Two gears in the side of a robot's wrist run in grease behind this lid. Fitters take it off to reach the gears' end screws.

Positions are from the middle of the opening's flat face, lengthwise and crosswise.
- Face: 224 × 130 mm with 42 mm corners; a gasket 0.8 mm thick when squeezed.
- Threads: six M5, 10 mm deep, at (±90, ±46) and (0, ±53).
- Gears: 102 mm across, centred at −47 and +51 lengthwise, ending 3 mm below the face.
- Opening: two overlapping circles of 107 mm, round the gears' centres.
- Their screw heads, with 22 mm washers under them, stand 5 mm above the face.
- Nothing may protrude that could catch a carton or hose.
- Load: knocks only; the grease is not under pressure.
- One a robot, 1,000 yearly.

The lid sits far out on the arm, where mass costs torque, so it is aluminium. A sand casting in A356 brings the recess and the sloping sides with it; only the two flat faces and the holes are machined.

It is 14 mm thick. A recess of about 163 × 75 mm, 7 mm deep, takes the gears' screw heads: they rise 5 mm above the housing's face, and the recess with the gasket gives 7.8 mm. That leaves 2.8 mm of air and 7 mm of metal. Round the recess the rim is at least 27 mm wide, but the housing's opening reaches out under it. The gasket is squeezed only outside the opening, on 11 mm at the narrowest along the sides and 7 mm at the end nearer a gear. That is enough for grease that is not under pressure.

The M5 heads sink into 10 mm counterbores, 6 mm deep, so they lie below the surface. A 4 mm chamfer round the outer edge lets cartons and hose slide off.

The part in CadQuery (millimetres):

```python
"""Wrist cover."""

import cadquery as cq

STOCK = 3  # machining allowance on castings
CLEAR_HOLE = {5: 5.5}
SINK = {5: 10}


def grid_of(xs, ys):
    return tuple((x, y) for x in xs for y in ys)


def oblong(width, height, radius):
    return cq.Sketch().rect(width, height).vertices().fillet(radius)


COVER_L = 224
COVER_W = 130
COVER_R = 42
COVER_H = 14
COVER_ROOM = (164, 76, 30)
COVER_SCREWS = (*grid_of((-90, 90), (-46, 46)), (0, -53), (0, 53))


def wrist_cover_skin():
    return (
        cq.Workplane("XY", origin=(0, 0, -STOCK))
        .placeSketch(oblong(COVER_L, COVER_W, COVER_R))
        .extrude(COVER_H + 2 * STOCK, taper=3)
        .faces(">Z")
        .edges()
        .chamfer(4 + STOCK)
    )


def wrist_cover_room():
    return (
        cq.Workplane("XY", origin=(0, 0, -STOCK - 1))
        .placeSketch(oblong(*COVER_ROOM))
        .extrude(11, taper=5)
        .faces(">Z")
        .edges()
        .fillet(3)
    )


skin = wrist_cover_skin()
room = wrist_cover_room()
milled = cq.Workplane("XY").box(232, 138, COVER_H, centered=(True, True, False))

result = (
    skin.cut(room)
    .intersect(milled)
    .faces(">Z")
    .workplane(origin=(0, 0, COVER_H))
    .pushPoints(COVER_SCREWS)
    .cboreHole(CLEAR_HOLE[5], SINK[5], 6)
)
```
